In a robot's tilting wrist this is the left side wall of the swinging tool bracket, which turns 90 degrees on a fixed shaft. From the pivot axis, the back of the upright tool plate lies 35 mm ahead and a second tool plate's top lies 77 mm below; both are fastened to this piece. A 16 mm crank pin, 37.5 mm behind and 37.5 mm under the axis, brings about 1.3 kN. A 6005 ball bearing, 47 mm outside and 12 mm wide, carries up to 3.7 kN and goes in from the outer side. The piece lies between 69 and 94 mm from the wrist's middle, and 40 are needed a year.

The cheek ties two tool plates, a bearing and a crank pin together, and their positions decide how squarely the tool sits. One piece milled from 25 mm 6061-T6 holds them all.

The bearing seat is 46.98 mm, a light press fit, because the outer ring turns with the bracket. It is 12 mm deep, and a 40 mm bore behind it leaves a 3.5 mm shoulder.

The front edge lies 35 mm ahead of the axis and the lower edge 77 mm below it, so each tool plate bears on a flat edge. Each takes two M8 screws, tapped into the middle of the thickness.

The rear edge is 54 mm behind the axis, which leaves 8.5 mm of metal behind the crank pin's hole. The upper rear corner carries nothing and is cut away to save weight.

CAD program (CadQuery, mm):

```python
"""Left cheek.

The origin lies on the pivot axis, in the outer face, 94 mm from the wrist's middle. x runs to the rear, y up and z toward the middle.
"""

import math
import cadquery as cq

TOOL_T = 20
TOOL_Z = (-77, 39)
SOLE_Y = (-50, 54)
TOOL_BACK = TOOL_T - 55
WRIST_CHEEK_T = 25
CRANK, CRANK_PIN = 37.5, 16  # the pin lies this far behind and under the pivot
BEARING_W = 12
SCREW_D, SCREW_LENGTH, PITCH = 8, 25, 1.25
LEAD_IN = 0.5
BORE_PRESS = 0.02


def turned(*profile):
    """The solid that a profile of (diameter, z) sweeps about Z."""
    return cq.Workplane("XZ").polyline([(d / 2, z) for d, z in profile]).close().revolve(360, (0, 0), (0, 1))


def tapped_hole(d, depth):
    """Thread to depth, and the tap drill three pitches further."""
    core = round(d - PITCH + 0.01, 1)
    return turned((0, 0), (d, 0), (d, -depth), (core, -depth), (core, -depth - 3 * PITCH), (0, -depth - 3 * PITCH - 0.3 * core))


def seat(d, depth):
    """A bore with its lead-in."""
    return turned((0, 0), (d + 2 * LEAD_IN, 0), (d, LEAD_IN), (d, depth), (0, depth))


corners = [(TOOL_BACK, TOOL_Z[0]), (SOLE_Y[1], TOOL_Z[0], 4), (SOLE_Y[1], -15, 20), (20, TOOL_Z[1], 25), (TOOL_BACK, TOOL_Z[1])]
cheek = cq.Workplane("XY").polyline([corner[:2] for corner in corners]).close().extrude(WRIST_CHEEK_T)
for x, y, radius in corners[1:4]:
    cheek = cheek.edges("|Z").edges(cq.selectors.NearestToPointSelector((x, y, WRIST_CHEEK_T / 2))).fillet(radius)

cheek = cheek.cut(cq.Workplane("XY").circle(40 / 2).extrude(WRIST_CHEEK_T))
cheek = cheek.cut(seat(47 - BORE_PRESS, BEARING_W))  # bearing 6005
cheek = cheek.cut(cq.Workplane("XY").center(CRANK, -CRANK).circle(CRANK_PIN / 2).extrude(WRIST_CHEEK_T))

# Blind holes, threaded 1.5 pitches past the screws' tips.
tap = tapped_hole(SCREW_D, math.ceil(SCREW_LENGTH + 1.5 * PITCH))
tool_tap = tap.rotate((0, 0, 0), (0, 1, 0), -90)
sole_tap = tap.rotate((0, 0, 0), (1, 0, 0), 90)
for y in (-28, 28):
    cheek = cheek.cut(tool_tap.translate((TOOL_BACK - (TOOL_T - 9), y, WRIST_CHEEK_T / 2)))
for x in (-15, 15):
    cheek = cheek.cut(sole_tap.translate((x, TOOL_Z[0] - (TOOL_T - 9), WRIST_CHEEK_T / 2)))

result = cheek
```
